One of two crossed cutting levers in an air nipper, 2,000 a year, must cut resin gates flush with a plane; measure forward from that plane and up from the pivot. It turns 7.9° on an 8.97 mm hardened sleeve, with 7.9 mm of length for both levers. The other lever's hub fills the rear 3.1 mm at 8.4 mm radius and the next 0.8 mm at 7.2 mm radius. The edge must reach 36.5 mm up and press with 280 N at 35 mm. Centred 24 mm below, a wedge 4.5 mm thick comes from behind, its flanks at 45° and then 12° to its travel, and presses the tail inward with up to 700 N and forward onto a hard plate. With the jaws shut, the 12° flank stands 3 mm off centre at 0.6 mm behind the plane, and further out ahead of that. A 3.8 mm opening spring sits 13.6 mm below. Housing walls stand 11.8 mm either side of centre.

Edge and tail both need hardness, so the lever is O1 tool steel, forged near to shape, milled, hardened and ground.

It keeps the front half of the hub, at 9.4 mm radius, and gives the rear half to its partner. The root round that recess has a 1.6 mm radius, since the neck beside it carries the jaw's bending; the partner's smaller land leaves room for it. The blade drops from 7.8 mm to a 4 mm jaw down a 45° ramp.

The edge is 17 mm long, ground at 40° and level with the flat back, so no stub is left. Below it, a ground pad meets the partner's as the edges close and takes the load of an empty stroke.

On the tail, a heel stands 1.2 mm behind the flat back. Its ramps, at 45° and 12°, match the wedge's flanks, so contact is a line and not a point. A 4.2 mm pocket holds the spring.

The part in CadQuery (millimetres):

```python
"""Left blade, drawn shut: Y runs up from the pivot, Z forward from the flat back, and the jaw lies on the -X side."""

from math import atan2, cos, hypot, radians, sin
import cadquery as cq

PIVOT_Z, TIP_Z, OPENING = 48, 84.2, 10
PIVOT_D = 9
BLADE_T, BLADE_W, JAW_T = 7.8, 8.5, 4
HUB_R, LAP_R, HUB_FILLET = 9.4, 10, 1.7
BACK_LAP_R, BACK_LAP_DOWN = 9.4, 0.5  # its room in the left blade is set toward the tail
LAP_SIDE, LAP_MOUTH, LAP_REACH, LAP_CORNER = 0.5, 5.2, 13, 1.3  # where that room opens between jaw and tail
SHOULDER, ROOT_R = 9.2, 1.6  # where the 45 degree ramp down to the jaw begins, and the radius of the blade's roots
THROAT, PAD_FROM = 1, 14.6  # above the throat, two ground pads meet as the edges close
EDGE_ROOT, KNEE, KNEE_R, TIP_FLAT = 17.6, 29, 11, 0.6
HOLLOW_FROM, HOLLOW_ANGLE, BEVEL_ANGLE, BACK_CHAMFER = 7.4, 24, 40, 0.5
TAIL_L, TAIL_GAP, TAIL_OUT, TAIL_TAPER, TAIL_R = 31, 0.6, 4.5, 9, 1.2
HIP_W, HIP_DOWN, HIP_R = 9.3, 16.5, 2  # off the tool, the hips meet the cover's walls 1 degree past open
HEEL_FROM, HEEL_H, HEEL_LEAD, CAM_FROM, CAM_OUT = 20.5, 1.2, 0.6, 21, 3  # the heel carries the ramp for the wedge
POCKET_D, POCKET_DOWN, POCKET_FLOOR = 4.2, 13.6, 6  # blade spring's seat
OPEN = atan2(OPENING / 2, TIP_Z - PIVOT_Z)
JAW_L = hypot(OPENING / 2, TIP_Z - PIVOT_Z)
JAW = [(-THROAT, 0), (-BLADE_W, 0), (-BLADE_W, KNEE), (-TIP_FLAT, JAW_L), (0, JAW_L), (0, PAD_FROM),
       (-THROAT, PAD_FROM - 2 * THROAT)]
TAIL = [(TAIL_GAP, 0), (BLADE_W, 0), (BLADE_W, -TAIL_TAPER), (HIP_W, -HIP_DOWN), (TAIL_OUT, 1.2 - CAM_FROM),
        (TAIL_OUT, -TAIL_L), (TAIL_GAP, -TAIL_L)]
BLADE_ROUNDS = [(-BLADE_W, KNEE, KNEE_R), (-THROAT, HUB_R, HUB_FILLET), (*JAW[-1], HUB_FILLET), (TAIL_GAP, -HUB_R, HUB_FILLET),
                (*TAIL[2], KNEE_R), (*TAIL[3], HIP_R), (*TAIL[4], HIP_R), (*TAIL[5], TAIL_R), (*TAIL[6], TAIL_R)]
LEAD = 0.3  # chamfer of the pivot bore and of the tail's front edges
APPROACH_ANGLE = 45
WEDGE_ANGLE = 12


def opened(out, up):
    """A place on the blade, given as it lies from the pivot when the jaws are open."""
    return up * sin(OPEN) - out * cos(OPEN), out * sin(OPEN) + up * cos(OPEN)


def blade_plate():
    """The blade's outline, as thick as blade and heel together."""
    def base():
        return cq.Workplane("XY", origin=(0, 0, -HEEL_H))

    height = BLADE_T + HEEL_H
    plate = (
        base().circle(HUB_R).extrude(height)
        .intersect(base().rect(2 * BLADE_W, 3 * HUB_R).extrude(height))
        .union(base().polyline(JAW).close().extrude(height))
        .union(base().polyline(TAIL).close().extrude(height))
    )
    for x, y, radius in BLADE_ROUNDS:
        plate = plate.edges("|Z").edges(cq.selectors.NearestToPointSelector((x, y, 0))).fillet(radius)
    return plate


def lap_relief():
    """The room for the other blade's hub. In the left blade its root has the jaw's radius all round."""
    mouth = [(-LAP_SIDE, LAP_MOUTH), (-LAP_SIDE, LAP_REACH), (LAP_REACH, LAP_REACH), (LAP_REACH, -LAP_MOUTH)]
    mouth += [(-x, -y) for x, y in mouth]
    return (
        cq.Workplane("XY", origin=(0, -BACK_LAP_DOWN, -BLADE_T / 2)).circle(BACK_LAP_R).extrude(BLADE_T)
        .union(cq.Workplane("XY", origin=(0, 0, -BLADE_T / 2)).polyline(mouth).close().extrude(BLADE_T))
        .edges("|Z").filter(lambda e: hypot(e.Center().x, e.Center().y) < LAP_R).fillet(LAP_CORNER)
        .faces(">Z").edges().fillet(ROOT_R)
    )


def scoop(origin, x_dir, normal):
    """Cutter for a flat face that begins in a round root at the origin and runs along x_dir."""
    return (
        cq.Workplane(cq.Plane(origin, x_dir, normal))
        .workplane(offset=-2 * BLADE_W)
        .rect(JAW_L + TAIL_L, BLADE_T, centered=False)
        .extrude(4 * BLADE_W)
        .edges(cq.selectors.NearestToPointSelector(origin))
        .fillet(ROOT_R)
    )


def on_jaw_back(edge):
    """Whether an edge runs along the outer side of the ramp and jaw, at the front."""
    c = edge.Center()
    return c.z > JAW_T - 0.01 and c.y > SHOULDER + 1 and (
        c.x < 0.01 - BLADE_W or EDGE_ROOT < c.y < JAW_L - 1 and c.x < -1)


ramp_foot = SHOULDER + BLADE_T - JAW_T
flank = (  # tail, hub, ramp and jaw
    cq.Workplane("YZ", origin=(-2 * BLADE_W, 0, 0))
    .polyline([(-TAIL_L - 1, -HEEL_H), (JAW_L + 1, -HEEL_H), (JAW_L + 1, JAW_T),
               (ramp_foot, JAW_T), (SHOULDER, BLADE_T), (-TAIL_L - 1, BLADE_T)])
    .close()
    .extrude(4 * BLADE_W)
    .edges(cq.selectors.NearestToPointSelector((0, ramp_foot, JAW_T)))
    .fillet(ROOT_R)
)

part = (
    blade_plate()
    .intersect(flank)
    .cut(scoop((0, -HEEL_FROM, 0), (0, 1, 0), (-1, 0, 0)))  # the flat back, which leaves the heel standing
)
part = part.edges().filter(on_jaw_back).chamfer(BACK_CHAMFER)
part = (  # where the tail slides on the thrust plate
    part.edges().filter(lambda e: e.Center().z > BLADE_T - 0.01 and e.Center().y < 0).chamfer(LEAD)
)
part = part.cut(lap_relief())

for x, z, angle in ((HOLLOW_FROM, JAW_T, HOLLOW_ANGLE), (0, 0, BEVEL_ANGLE)):  # the jaw thins to a ground bevel, whose edge lies flush with the back
    slope = radians(angle)
    part = part.cut(scoop((-x, EDGE_ROOT, z), (0, 1, 0), (cos(slope), 0, -sin(slope))))

for angle in (WEDGE_ANGLE, APPROACH_ANGLE):  # ramps on which the wedge bears
    slope = radians(angle)
    part = part.cut(scoop((CAM_OUT, -CAM_FROM, HEEL_LEAD - HEEL_H), (0, -1, 0), (sin(slope), 0, cos(slope))))

pocket = (
    cq.Workplane(cq.Plane((*opened(0, -POCKET_DOWN), BLADE_T / 2), (0, 0, 1), (*opened(-1, 0), 0)))
    .circle(POCKET_D / 2)
    .extrude(POCKET_FLOOR)
)
bore = cq.Workplane("XY").cylinder(4 * BLADE_T, PIVOT_D / 2)
part = part.cut(pocket).cut(bore)
part = (
    part.edges("%CIRCLE")
    .filter(lambda e: abs(e.radius() - PIVOT_D / 2) < 0.01)
    .chamfer(LEAD)
)

result = part
```
